Four upright posts keep a robot's lift platform from shifting sideways while ball screws raise it; 800 a year are needed. Measured from the post's seat, a foot with a 24.95 mm bore grips the lowest 45 mm, and a bronze bush with a 25 mm bore, 50 mm long, slides above it. The bush's upper face travels from 179.4 to 239.4 mm in use and must meet a washer on the post's end 2 mm beyond that. Braking puts up to 0.9 kN sideways on each post, in a dusty building, and the post is held from below by an M8 screw.

The post is a cantilever that must also be a good bearing surface. At the upper stop the bush's middle is about 171 mm above the foot. That gives 0.9 kN × 171 mm = 154 Nm, and about 100 MPa in a 24.9 mm bar, which C45 carries easily.

The diameter leaves 0.1 mm in the bush and 0.05 mm in the foot. The length is 241.4 mm, so the washer on the end face is the upper stop.

Bar is faced, tapped, induction hardened, ground and hard chromed. The hard surface resists dust caught in the bush, and the chrome keeps rust away where grease is wiped off. Both ends have an M8 thread 16 mm deep, for the holding screw below and the washer above. A 1 mm chamfer leads the bush on.

CAD program (CadQuery, mm):

```python
"""Guide post."""

import cadquery as cq

PLATE_5 = 4.76
PLATE_6 = 6.35
PLATE_13 = 12.7
PLATE_16 = 15.88
PLATE_19 = 19.05
PITCH = {3: 0.5, 4: 0.7, 5: 0.8, 6: 1, 8: 1.25, 10: 1.5, 12: 1.75}
FLOOR_GAP = 25
ROBOT_TOP = 315
BASE = PLATE_5
BASE_TOP = FLOOR_GAP + BASE
SEAT_DEEP = 1.5
END_THREAD = (8, 16)
PLATE_Z = ROBOT_TOP - PLATE_13
RING_HIGH = 56
SPACER_Z = PLATE_Z - PLATE_19
RING_Z = SPACER_Z - RING_HIGH
CARRIER_TOP = RING_Z + SEAT_DEEP
CARRIER_Z = CARRIER_TOP - PLATE_16
STROKE, OVERRUN = 60, 2
PAD_SEAT = 1.6
PAD_TOP = BASE_TOP + PLATE_6 - PAD_SEAT
SPOT_DEEP = 1
FLANGE_Z = CARRIER_Z + SPOT_DEEP
GUIDE_D, GUIDE_PLAY, GUIDE_TOP = 25, 0.1, FLANGE_Z + STROKE + OVERRUN


def blind_threads(body, points, size, depth, face):
    """Tapped holes in that face, drilled three pitches deeper than the thread."""
    drill = round(size - PITCH[size] + 0.01, 1)
    return (
        body.faces(face).workplane(origin=(0, 0, 0))
        .pushPoints(points).hole(size, depth)
        .faces(face).workplane(origin=(0, 0, 0))
        .pushPoints(points).hole(drill, depth + 3 * PITCH[size])
    )


post = (
    cq.Workplane("XY")
    .circle((GUIDE_D - GUIDE_PLAY) / 2)
    .extrude(GUIDE_TOP - PAD_TOP)
    .edges("%CIRCLE")
    .chamfer(1)
)
post = blind_threads(post, [(0, 0)], *END_THREAD, ">Z")
post = blind_threads(post, [(0, 0)], *END_THREAD, "<Z")

result = post
```
